Each side of a fishing seat stands on an X-shaped support, and this part is one upper limb of that X. It starts on the flank of an unbroken 60 x 20 mm diagonal tube that leans at 45 degrees, and rises at right angles to it to the flat underside of a horizontal 20 x 20 mm bar. The bar's underside is 100 mm above the crossing of the centre lines, and the limb meets it 100 mm to one side. Both neighbours are 6063-T6 aluminium and lie in one plane 20 mm thick. Up to 750 N presses down at the top, outdoors in rain and mud. We need 4,000 a year and cannot heat-treat anything after joining.

The limb carries 750 N at its top, about 79 mm sideways from its root. If the bar above gave no help, the root would see 59 N m.

I use the diagonal's own section, 60 x 20 mm tube with 1.5 mm walls, in 6063-T6, so the faces line up for TIG welding. With the 60 mm side in the plane of the X, the section modulus is about 3,250 mm³. Bending gives 18 MPa and compression 2 MPa more. The softened metal beside the seam may carry about 52 MPa.

The tube is sawn from stock: square at the diagonal, 45 degrees at the bar, and 111.4 mm along its centre line. Welding closes both ends, so a 4 mm hole through one wall vents the hot air. Powder coating follows welding. Left open, the hole would also let rain in, and it sits about 39 mm above the lowest inside corner, so the water would stay there. Once the coated frame is dry inside, I therefore close the hole with a plastic plug for a 4 mm hole. A plug that gets lost has to be replaced. It is a bought piece, so the model shows the limb without it.

The model, in FreeCAD:

```python
"""Upper arm.

z runs up the limb's centre line, which leans at 45 degrees in the seat. z = 0 is
the diagonal's flank, 30 mm from the crossing of the centre lines. CROSS_Z and
TOP_Z are heights above the ground, of the crossing and of the bar's underside.
"""

import FreeCAD as App
import Part
from FreeCAD import Vector
from math import sqrt

VENT = 4  # in closed tubes that are welded; plugged after coating
WALL = 2
TUBE, TUBE_R, THIN_WALL = 20, 1, 1.5
ARM_W = 60
CROSS_Z = 330
TOP_Z = 430
ARM_UP = (TOP_Z - CROSS_Z) * sqrt(2)


def box_tube(w, h, length, wall=WALL):
    """Along z from 0."""
    outer = Part.makeBox(w, h, length, Vector(-w / 2, -h / 2, 0))
    upright = [e for e in outer.Edges if abs(e.tangentAt(e.FirstParameter).z) > 0.99]
    outer = outer.makeFillet(TUBE_R, upright)
    inner = Part.makeBox(
        w - 2 * wall, h - 2 * wall, length, Vector(wall - w / 2, wall - h / 2, 0)
    )
    return outer.cut(inner)


length = ARM_UP - ARM_W / 2
mitre = Part.Face(
    Part.makePolygon([
        Vector(-ARM_W, -TUBE, length - ARM_W),
        Vector(2 * ARM_W, -TUBE, length + 2 * ARM_W),
        Vector(-ARM_W, -TUBE, length + 2 * ARM_W),
        Vector(-ARM_W, -TUBE, length - ARM_W),
    ])
).extrude(Vector(0, 2 * TUBE, 0))
blank = box_tube(ARM_W, TUBE, length + ARM_W, THIN_WALL).cut(mitre)

vent = Part.makeCylinder(
    VENT / 2, 2 * WALL, Vector(0, TUBE / 2, ARM_W / 2), Vector(0, -1, 0)
)

result = blank.cut(vent)
Part.show(result)
```
